The last planet carrier of a mower's wheel gearbox turns the output shaft. Measure everything rearward from the rear face of the shaft's bearing.

The bearing's inner ring is 13.8 mm outside; its outer ring, from 18.2 mm, stands still. The carrier passes outward thrust to the inner ring only. The shaft brings a hexagon, 8.01 mm across flats, from 0 to 5.8 mm, and beyond it a soft round end, 7.9 mm in diameter and 1.1 mm long. Three hardened pins, 4 x 15.8, stand on a radius of 9.075 mm and carry planets 10 mm wide and 11 mm over the teeth. The housing's bore is 31 mm as far as 7 mm, where its ring teeth begin, 27.2 mm inside. The next gear's end turns at 7 mm.

Peak torque is 4.5 N m both ways, so each pin takes 165 N at its planet's middle. It runs in grease, up to 80 °C, at 35 rpm. Make 30,000 a year.

Every feature lies along one axis, so the carrier is pressed and sintered in steel. Only the pin holes are reamed and the hexagon broached.

The plate is 30 mm in diameter, which backs the planets out to their tips at 14.6 mm and clears the housing's bore by 0.5 mm; its rear face, at 6.6 mm, clears the ring teeth by 0.4 mm. It is 6 mm thick: the pins stand out 9.8 mm, just short of the planets' far ends. Their holes are 3.99 mm, for a light press.

A boss 0.6 mm high and 13.4 mm in diameter at its end touches the bearing's inner ring and keeps the plate off the outer one.

The 8 mm hexagon is 0.01 mm tight on the shaft. The pins stand opposite its flats, where the web is 3.1 mm; opposite the corners it would be about 2.5 mm. The shaft's soft end is riveted into a recess 10.6 mm wide and 0.8 mm deep, so its head stays below the rear face and clear of the next gear.

CAD program (CadQuery, mm):

```python
"""Output carrier. Z points rearward; z = 0 is the plate's front face, 0.6 mm behind the bearing's rear face."""

import math

import cadquery as cq

LIGHT_PRESS = 0.01
BORE_CHAMFER = 0.3
MODULE = 0.55
RING_TEETH = 51
PLANET_TEETH = 18
PLANETS = 3
ORBIT = MODULE * (RING_TEETH - PLANET_TEETH) / 2
PLANET_PIN_D = 4
PIN_SEAT_D = PLANET_PIN_D - LIGHT_PRESS
OUTPUT_CARRIER_D = 30
OUTPUT_CARRIER_T = 6
OUTPUT_PIN_ANGLE = 30  # the output carrier's pins stand opposite its hexagon's flats, away from the corners
CARRIER_BOSS_D, CARRIER_BOSS_H = 13.6, 0.6  # it bears on the inner ring of the shaft's bearing
DRIVE_AF = 8
RIVET_RECESS_D, RIVET_RECESS_DEPTH = 10.6, 0.8


# plate, boss and rivet recess in one turned profile
carrier = (
    cq.Workplane("XZ")
    .polyline([
        (0, -CARRIER_BOSS_H),
        (CARRIER_BOSS_D / 2 - 0.1, -CARRIER_BOSS_H),
        (CARRIER_BOSS_D / 2, 0),
        (OUTPUT_CARRIER_D / 2, 0),
        (OUTPUT_CARRIER_D / 2, OUTPUT_CARRIER_T),
        (RIVET_RECESS_D / 2, OUTPUT_CARRIER_T),
        (RIVET_RECESS_D / 2 - 0.15, OUTPUT_CARRIER_T - RIVET_RECESS_DEPTH),
        (0, OUTPUT_CARRIER_T - RIVET_RECESS_DEPTH),
    ])
    .close()
    .revolve(360, (0, 0), (0, 1))
)

# planet pin seats
carrier = (
    carrier.copyWorkplane(cq.Workplane("XY", origin=(0, 0, OUTPUT_CARRIER_T)))
    .polarArray(ORBIT, OUTPUT_PIN_ANGLE, 360, PLANETS)
    .cskHole(PIN_SEAT_D, PIN_SEAT_D + 2 * BORE_CHAMFER, 90)
)

# hexagonal drive
hexagon = (
    cq.Workplane("XY", origin=(0, 0, -CARRIER_BOSS_H))
    .polygon(6, DRIVE_AF / math.cos(math.pi / 6))
    .extrude(CARRIER_BOSS_H + OUTPUT_CARRIER_T)
)

result = carrier.cut(hexagon)
```
